One high-voltage cubicle in our substation stands square to its neighbours and needs two bearers of its own, one under its front edge and one under its back. That makes 80 a year.

The cubicle is 800 mm wide and must stand 60 mm above a 4 mm steel floor, level with the others. The floor reaches only 20 mm under the back bearer, from its inner side; the other 40 mm lie over a base beam, 4 mm clear of it. It weighs an estimated 170 kg. Its two side panels cross each bearer on flanges 70 mm wide, starting 1 mm from the bearer's ends, so each crossing brings about 420 N.

Measured from the end nearest the gates, a 60 mm square cross piece meets the inner face from 1 to 61 mm. At the other end three 24 mm cables leave between the two bearers, under the cubicle's side, with their centres 20 to 30 mm above the floor.

The earth leads of three cable screens are welded to the top of the back bearer, 135, 320 and 505 mm from the gate end. The room is dry but unheated.

This part is a spacer that must also take welds: to the floor, to the cubicle, to the cross piece and to three earth leads. Mild steel S235 suits all of them.

I saw it from 60 x 60 x 3 square tube, 800 mm long, with plain square ends. The tube gives the 60 mm of height directly, so nothing is folded or machined. Under the cubicle's side the cables reach 42 mm above the floor, which leaves them 18 mm.

The load is small. Each crossing brings 420 N, and it comes down near the ends. The front bearer takes it through two upright walls, but only the inner wall of the back one stands on the floor. If the outer wall's half hung on the bottom wall alone, 210 N at 39 mm from the floor's edge would bend a strip 70 mm wide and 3 mm thick with 78 N/mm², a third of the yield point of S235, so 3 mm is ample. The back bearer's middle lies 10 mm beyond the floor's edge, so it must be clamped level until its inner edge is welded down. A solid bar of the same size would weigh 22.6 kg against 4.2 kg and carry nothing more that is needed.

The flat top lets the side flanges lie on it, and leaves clear steel between them for the earth leads. Both bearers are the same piece.

The model, in FreeCAD:

```python
"""Short plinth."""

import FreeCAD as App
import Part
from FreeCAD import Vector

TUBE_WALL = 3
TUBE_R = 4
PLINTH = 60
CUBICLE_W = 800


def rounded_bar(length, w, h, r, middle):
    """A bar along x, centred on middle, with its long edges rounded."""
    corner = middle - Vector(length / 2, w / 2, h / 2)
    bar = Part.makeBox(length, w, h, corner)
    long_edges = [e for e in bar.Edges if abs(e.BoundBox.XLength - length) < 0.01
                  and abs(e.tangentAt(e.FirstParameter).x) > 0.99]
    return bar.makeFillet(r, long_edges)


w = PLINTH
h = PLINTH
wall = TUBE_WALL
length = CUBICLE_W
r = TUBE_R

middle = Vector(0, 0, h / 2)
outer = rounded_bar(length, w, h, r, middle)
inner = rounded_bar(length, w - 2 * wall, h - 2 * wall, r - wall, middle)
tube = outer.cut(inner)

result = tube
Part.show(result)
```
